- Locks an indexing head's spindle at any of 24 stops. It lies parallel to the spindle, 40 mm from its axis, and holds 60 N·m.
- Distances run forward from the index plate's front face.
- Plate holes: 5.9 mm at the face, narrowing 1:8, 5 mm deep. Only their position along the hole circle sets the angle.
- Bush: 6 mm bore, from 0.5 to 10.5 mm. Body bore: 10 mm, in front of the bush.
- Pinion: module 0.8, 17 teeth, 20°, axis at 21 mm and 11 mm to one side. It draws the pin back 4 mm, less 0.2 mm of backlash.
- Spring: 9 mm outside, pressing with 22 N at 32 mm. Its room is closed in front; the pinion's well, 16 mm across, is vented.
- Oiled each shift; some coolant gets in.
- 1,500 a year.

A parallel pin would need clearance in every hole, so this one ends in a 1:8 taper that seats without any. The torque puts 60 / 0.040 = 1,500 N on it. The taper turns 1,500 / 16 = 94 N of that into a push outward, against 150 N of friction at 0.1 and 22 N from the spring.

The tip enters 3.3 mm, so the pinion's stroke clears the plate by 4 − 0.2 − 3.3 = 0.5 mm. Two flats 5.3 mm apart let the taper bear only along the hole circle. Shear at the plate's face is 1,500 N / 26.3 mm² = 57 MPa.

It is turned from tool steel, the rack is cut, then it is hardened and ground. The 9.92 mm rod ends in a shoulder 0.6 mm short of the bush, so the taper always seats first. Two flats along the rod, each 4.6 mm from its axis, let air and oil out of the spring's room into the pinion's well. They lie at 45° on either side of the rack's middle. Square to the rack they would miss the well by 1 mm: they would reach 2 mm toward the pinion, but the well begins 11 − 8 = 3 mm from the pin's axis. Trapped oil could then leave only through the rod's running clearance, which slows the pin. At 45° they reach 4.6 mm and open into the well; they shorten the rack's teeth at the pitch line only from 5.3 to 4.6 mm.

CAD program (CadQuery, mm):

```python
"""Index pin.

z runs rearward from the rod's front end, which lies 32 mm in front of the index plate; the rack faces the pinion, toward +x.
PLATE_X, PINION_X and PIN_X run rearward from the front of the head's body.
"""

from math import pi, radians, tan
import cadquery as cq

LAPPED = 0.004
INDEX_D = 5.9
INDEX_DEPTH = 5
INDEX_TAPER = 1 / 8
PLATE_X = 63
MODULE = 0.8
PINION_X = 42
ROD_D = 10
ROD_PLAY = 0.08
RACK_GAPS = 6
VENT_R = 4.6
PITCH = pi * MODULE
PITCH_LINE = ROD_D / 2 - MODULE
PIN_X = 31
PIN_SHOULDER = 20.9
PIN_L = 35.3
PIN_FLATS = 5.3
BUSH_BORE = 6
PIN_CONE = PLATE_X - PIN_X - (BUSH_BORE - LAPPED - INDEX_D) / INDEX_TAPER
PIN_GAP = PINION_X - 2 * PITCH - PIN_X


def half_section(*corners):
    """The half section of a round piece from its corners (diameter, z) or (diameter, z, chamfer)."""
    points = [(corner[0] / 2, corner[1]) for corner in corners]
    sketch = cq.Sketch().polygon(points + points[:1])
    for d, z, size in (corner for corner in corners if corner[2:]):
        sketch = sketch.vertices(cq.selectors.NearestToPointSelector((d / 2, z, 0))).chamfer(size).reset()
    return sketch


def index_taper(x):
    """The diameter of the index holes, and of the pin that is seated in one."""
    return INDEX_D - (x - PLATE_X) * INDEX_TAPER


def rack_gaps(first):
    """The gaps between the teeth of a rod along z, which open toward +x."""
    flank, root = tan(radians(20)), PITCH_LINE - 1.25 * MODULE
    narrow, wide = PITCH / 4 - 1.25 * MODULE * flank, PITCH / 4 + MODULE * flank
    gaps = (
        cq.Sketch()
        .push([(0, first + k * PITCH) for k in range(RACK_GAPS)])
        .polygon([(root, -narrow), (ROD_D / 2, -wide), (ROD_D / 2, wide), (root, narrow), (root, -narrow)])
        .reset()
    )
    return cq.Workplane("XZ").placeSketch(gaps).extrude(ROD_D, both=True)


d, nose = ROD_D - ROD_PLAY, BUSH_BORE - LAPPED
section = half_section((0, 0), (d, 0), (d, PIN_SHOULDER, 0.4), (nose, PIN_SHOULDER), (nose, PIN_CONE),
                       (index_taper(PIN_X + PIN_L), PIN_L, 0.3), (0, PIN_L))
pin = cq.Workplane("XZ").placeSketch(section).revolve(360, (0, 0, 0), (0, 1, 0))
pin = pin.cut(rack_gaps(PIN_GAP))

# two flats, 45 degrees on either side of the rack's middle, vent the spring's room into the pinion's well
vents = cq.Workplane("XY").polarArray(VENT_R + 0.5, -45, 90, 2).rect(1, ROD_D / 2).extrude(PIN_SHOULDER)
pin = pin.cut(vents)

# two flats: the taper bears only along the hole circle
flats = (
    cq.Workplane("XY", origin=(0, 0, PIN_CONE))
    .rarray(1, PIN_FLATS + 1, 1, 2)
    .rect(BUSH_BORE, 1)
    .extrude(INDEX_DEPTH)
)
pin = pin.cut(flats)

result = pin
```
